The last gear of a toy truck's steering servo turns ±23° and drives the output shaft through a safety spring. Datum: the steering axis; z from the cover's inner face; angles from the line to the driving pinion.

- Pinion: 10 teeth, module 0.5, 17.1 mm away, from z = 3.1 to 6.9.
- Cover: 3.2 mm bearing hole, z = -1.1 to 0.
- Angle sensor: z = 0 to 2.1, with a 4 mm D hole, 3.5 mm over the flat.
- Output shaft: a bore from z = 7.5 to 20.9, tapering from 4.6 to 4.3 mm, turns on this part. It has a 9.8 mm collar from z = 16.5, and from z = 17.5 a plate that carries its blade.
- Spring: 10.1 mm outside. Its legs, at z = 8 and 15.9, pass 4 mm either side of the axis, closing in by 15° each, and clasp this part at -60°, the far one on the side of the lower angles. The shaft's own blade sweeps outside radius 7.9, down to z = 6.5.
- Spring torque: 105 N mm always, 165 at most.
- 60,000 a year.

Centre distance and pinion call for 58 teeth, but a swing of 46° uses only part of them. Eleven teeth span 68° and leave more than a tooth in reserve at each end. At 165 N mm the tooth force is 165 / 14.5 = 11.4 N on a 3 mm face.

The spring never lets go, so creep matters most. Acetal resists it well, runs quietly on the greased pinion and keeps its size when damp.

The blade between the legs fills radius 5.35 to 7.6, clear of the coil and of the shaft's blade. The far leg presses near its tip, about 8.5 mm above the root, with 105 / 6.4 = 16 N. A heel widens the blade on that side and roughly halves the root stress. It ends about 1 mm short of the leg.

Spigot, D seat and 3 mm tail lie on one axis, so the mould parts at the back of the teeth without slides. A fully round tail would stand 0.025 mm proud of the D's flat: a slight undercut, and no play where the tail passes the sensor's hole. So the flat runs on down the tail, 1.45 mm from the axis, which leaves 0.05 mm in that hole. A 2.3 mm core hollows the spigot.

The part in CadQuery (millimetres):

```python
"""Sector. The cover's inner face lies at z = -14.9 here, and the driving pinion toward +x."""

import math
import cadquery as cq

WALL = 1.1
DRAFT = 1.0
RIB_DRAFT = 0.6
LEAD_IN = 0.3
MODULE, TOOTH_THINNING, CENTRE_PLAY = 0.5, 0.03, 0.1
PINION_T = 10
FIRST_T = 30
FIRST_PINION_T = 10
SECTOR_T = 58
GEAR_FACE = 3
END_PLAY = 0.15  # between a hub and its thrust face


def centres(a, b):
    return MODULE * (a + b) / 2 + CENTRE_PLAY


def apex(a, ra, b, rb, side):
    """The point ra from a and rb from b, left (1) or right (-1) of the line from a to b."""
    d = math.dist(a, b)
    along = (d * d + ra * ra - rb * rb) / (2 * d)
    off, ux, uy = side * math.sqrt(ra * ra - along * along), (b[0] - a[0]) / d, (b[1] - a[1]) / d
    return a[0] + along * ux - off * uy, a[1] + along * uy + off * ux


def polar(r, angle, about=(0, 0)):
    return about[0] + r * math.cos(math.radians(angle)), about[1] + r * math.sin(math.radians(angle))


def bearing(a, b):
    return math.degrees(math.atan2(b[1] - a[1], b[0] - a[0]))


CASE_BACK = -16
STEER_MOTOR_AT = (11.5, 34)
SECTOR_AT = (-14, 29)
STEER_GEAR_AT = apex(SECTOR_AT, centres(FIRST_PINION_T, SECTOR_T), STEER_MOTOR_AT, centres(PINION_T, FIRST_T), 1)
SECTOR_AIM = bearing(SECTOR_AT, STEER_GEAR_AT)
SECTOR_X0, SECTOR_TEETH, SECTOR_TAIL_D, SPIGOT_D, SPIGOT_X = -11.6, 11, 3, 4.4, 5.5
SECTOR_HALF = 180 * SECTOR_TEETH / SECTOR_T
SENSOR_T = 2.1
SENSOR_ROTOR_D, SENSOR_SHAFT_D, SENSOR_FLAT = 6.4, 4, 3.5  # SV01 rotary sensor, with a 4 mm D hole
SAVER_WIRE = 1.1
SAVER_R = 4.5
SAVER_TURNS = 6.5
SAVER_PITCH = 1.2
SAVER_TOE = 15
SAVER_WIND = 360 * SAVER_TURNS + 2 * SAVER_TOE
SAVER_AIM, SAVER_X, SAVER_H, SAVER_ARM_X = -36, -6.95, SAVER_PITCH * SAVER_WIND / 360, 2.6
SECTOR_BLADE = (5.35, 7.6)
SAVER_SEAT_D = 9.8
SECTOR_HEEL = -18
HEEL_GAP = 1.5


def level(z):
    return cq.Workplane("XY", origin=(0, 0, z))


def tooth_flanks(teeth, angle):
    """The two flanks of an involute tooth of 20 degrees, from root to tip and from tip to root."""
    pitch = MODULE * teeth / 2
    base, root, tip = pitch * math.cos(math.radians(20)), pitch - 1.25 * MODULE, pitch + MODULE

    def involute(r):
        a = math.acos(min(base / r, 1))
        return math.tan(a) - a

    def half(r):
        return math.degrees((math.pi * MODULE / 2 - TOOTH_THINNING) / (2 * pitch) + involute(pitch) - involute(r))

    low = max(base, root)
    up, down = [[polar(r, angle + side * half(r)) for r in (low, (low + tip) / 2, tip)] for side in (-1, 1)]
    return up, down[::-1]


def gear_outline(plane, teeth, count):
    """Count teeth about +x, closed through the centre."""
    shoulder = MODULE * teeth / 2 - 1
    profile = plane.moveTo(0, 0).lineTo(*polar(shoulder, -SECTOR_HALF))
    for k in range(-(count // 2), count // 2 + 1):
        up, down = tooth_flanks(teeth, 360 * k / teeth)
        profile = profile.lineTo(*up[0]).threePointArc(up[1], up[2]).lineTo(*down[0]).threePointArc(down[1], down[2])
    return profile.lineTo(*polar(shoulder, SECTOR_HALF)).close()


def sensor_seat(plane, play=0):
    r, flat = (SENSOR_SHAFT_D + play) / 2, SENSOR_FLAT - (SENSOR_SHAFT_D - play) / 2
    y = math.sqrt(r * r - flat * flat)
    return plane.moveTo(flat, y).threePointArc((-r, 0), (flat, -y)).close()


def saver_blade(aim, inner, outer, heel=0):
    """What lies between the saver spring's legs, from one radius to another; a heel turns one flank outward by that angle."""
    reach = SAVER_R - SAVER_WIRE / 2 + 0.08
    left, right = [
        [polar(along, turn - way * SAVER_TOE, polar(reach, turn + way * (90 - SAVER_TOE))) for along in (0, outer + 1)]
        for way, turn in ((1, aim + max(heel, 0)), (-1, aim + min(heel, 0)))
    ]
    blade = cq.Sketch().polygon([(0, 0), *right, *left[::-1], (0, 0)]).circle(outer, mode="i")
    if inner:
        blade = blade.circle(inner, mode="s")
    return blade


plate, seat, wall_x, aim = SECTOR_X0 + GEAR_FACE, SAVER_X - SAVER_WIRE / 2 - 0.1, CASE_BACK + WALL, SAVER_AIM - SECTOR_AIM
tail_top = wall_x + 0.2

# toothed plate and the saver spring's seat
sector = gear_outline(level(SECTOR_X0), SECTOR_T, SECTOR_TEETH).extrude(GEAR_FACE)
sector = sector.union(level(SECTOR_X0).circle(SAVER_SEAT_D / 2).extrude(seat - SECTOR_X0, taper=RIB_DRAFT))

# blade between the spring's legs, with its heel
sector = sector.union(
    level(SECTOR_X0).placeSketch(saver_blade(aim, 0, SECTOR_BLADE[1], SECTOR_HEEL)).extrude(seat - SECTOR_X0)
)
sector = sector.union(
    level(seat)
    .placeSketch(saver_blade(aim, *SECTOR_BLADE, SECTOR_HEEL))
    .extrude(SAVER_X + SAVER_H - HEEL_GAP - seat, taper=RIB_DRAFT)
)
sector = sector.union(
    level(seat).placeSketch(saver_blade(aim, *SECTOR_BLADE)).extrude(SAVER_ARM_X - 0.2 - seat, taper=RIB_DRAFT)
)

# spigot
sector = sector.union(level(seat).circle(SPIGOT_D / 2).extrude(SPIGOT_X - seat, taper=RIB_DRAFT))

# thrust face, sensor shaft and tail
sector = sector.union(
    level(SECTOR_X0)
    .circle((SENSOR_ROTOR_D - 0.8) / 2)
    .extrude(wall_x + SENSOR_T + END_PLAY - SECTOR_X0, taper=DRAFT)
)
sector = sector.union(sensor_seat(level(SECTOR_X0), -0.05).extrude(tail_top - SECTOR_X0))
sector = sector.union(
    level(tail_top).circle(SECTOR_TAIL_D / 2).extrude(CASE_BACK - tail_top).faces("<Z").edges().fillet(LEAD_IN)
)

# the flat runs on down the tail, which has to pass the sensor's hole
flat_x = SENSOR_FLAT - SENSOR_SHAFT_D / 2 - 0.05
sector = sector.cut(
    cq.Workplane("XY", origin=(flat_x, -SECTOR_TAIL_D, CASE_BACK)).box(
        SECTOR_TAIL_D - flat_x, 2 * SECTOR_TAIL_D, tail_top - CASE_BACK, centered=False
    )
)

# bore of the spigot
sector = sector.cut(level(SPIGOT_X).circle(2.3 / 2).extrude(plate - 1 - SPIGOT_X, taper=RIB_DRAFT))

result = sector
```
